The last axis of a robot's wrist is driven by a thin shaft through the whole forearm. It runs at up to 3,830 rpm with 6.5 N m, 16 at the peak, and a 105 to 1 reduction follows it.

From the wrist's centre toward the elbow it carries a bevel gear with a 15 mm bore (18 to 32.5) and a ball bearing (33 to 44). Two needle bearings without inner rings, for 15 mm, run on it at 359 to 375 and 839 to 855. It ends in a motor's hollow shaft, a 15 mm socket from 1,177 to 1,209. Gear and motor are keyed, 5 mm wide.

The motor must pull off backward for service, and must not put side load on the shaft. We build 300 a year.

The needles roll directly on this shaft, so it needs a hard surface over a tough core. 42CrMo4 bar gives both: it is induction-hardened as far as the needles run, then ground.

From 50 to 1,173 the shaft is h5, 14.992 to 15 mm, as the needles need: m5, 15.007 to 15.015 mm, could leave them with almost no clearance. From 17 to 50 it is k5, 15.001 to 15.009 mm. There m5 would be too tight for the ball bearing: it would grip the inner ring by 0.007 to 0.023 mm, and an ordinary bearing of this size has only 0.003 to 0.018 mm of play. Even k5 can grip it by 0.017 mm, so the wrist's designer is asked for a bearing with C3 play, 0.011 to 0.025 mm. The gear is bored 0.02 mm under size, so it is a press fit on k5. The model has the middle of each size, 15.005 and 14.996 mm.

At 15 mm diameter the peak torque gives 24 MPa in the plain section. The rated torque twists the shaft by about 1.1°, which the reduction cuts to 0.01° at the tool.

It is 1,188 mm long, from 17 to 1,205, so it stops 4 mm short of the socket's bottom and can't push on the motor. Its last 32 mm are ground to 14.98 mm. Greased, that end slides in the socket and turns by its key, so the motor comes off by hand. Its play leaves the ball bearing at the other end to locate the shaft.

Each keyseat is 12 mm long and 3 mm deep, cut before hardening.

The model, in FreeCAD:

```python
"""Inner shaft. z runs along it from the wrist to the motor; z = 0 is at the elbow, and the wrist's centre is at z = -1000."""

import FreeCAD as App
import Part
from FreeCAD import Vector

FOREARM_LENGTH = 1000
SNUG = 0.02
SHAFT_PLUS = 0.005  # the middle of k5, +0.001 to +0.009, under gear and ball bearing
NEEDLE_MINUS = 0.004  # the middle of h5, -0.008 to 0, where the needles run
SEAT_END = 50  # from the wrist's centre: k5 ends and h5 begins
KEY_W = 5
KEY_L = 12
KEY_SUNK = 3
INNER_SHAFT = (15, 0, -983, 205)
A6_SOCKET_DEPTH = 32


def disc(d, z0, z1, bore=0):
    """A cylinder or ring."""
    body = Part.makeCylinder(d / 2, z1 - z0, Vector(0, 0, z0))
    if bore:
        body = body.cut(Part.makeCylinder(bore / 2, z1 - z0, Vector(0, 0, z0)))
    return body


def keyseat(d, z):
    x = d / 2 - KEY_SUNK
    r = KEY_W / 2
    h = KEY_L / 2 - r
    a, b = Vector(x, r, z - h), Vector(x, r, z + h)
    c, e = Vector(x, -r, z + h), Vector(x, -r, z - h)
    outline = Part.Wire([
        Part.LineSegment(a, b).toShape(),
        Part.Arc(b, Vector(x, 0, z + KEY_L / 2), c).toShape(),
        Part.LineSegment(c, e).toShape(),
        Part.Arc(e, Vector(x, 0, z - KEY_L / 2), a).toShape(),
    ])
    return Part.Face(outline).extrude(Vector(d - x, 0, 0))


SMALL_KEY_AT = 25.5
INNER_KEYS = (SMALL_KEY_AT - FOREARM_LENGTH, INNER_SHAFT[3] - 12)


def keyed_shaft(sizes, keys):
    d, bore, z0, z1 = sizes
    shaft = disc(d if bore else d + SHAFT_PLUS, z0, z1, bore)
    rims = [e for e in shaft.Edges if isinstance(e.Curve, Part.Circle) and e.Curve.Radius > d / 2 - 0.1]
    shaft = shaft.makeChamfer(0.4, rims)
    for z in keys:
        shaft = shaft.cut(keyseat(d, z))
    return shaft


INNER_MOTOR_END = (INNER_SHAFT[0] - SNUG, INNER_SHAFT[3] - A6_SOCKET_DEPTH, INNER_SHAFT[3])
INNER_NEEDLE_RUN = (INNER_SHAFT[0] - NEEDLE_MINUS, SEAT_END - FOREARM_LENGTH, INNER_SHAFT[3] - A6_SOCKET_DEPTH)

shaft = keyed_shaft(INNER_SHAFT, INNER_KEYS)
for d, z0, z1 in (INNER_NEEDLE_RUN, INNER_MOTOR_END):
    shaft = shaft.cut(disc(INNER_SHAFT[0] + 1, z0, z1, bore=d))

result = shaft
Part.show(result)
```
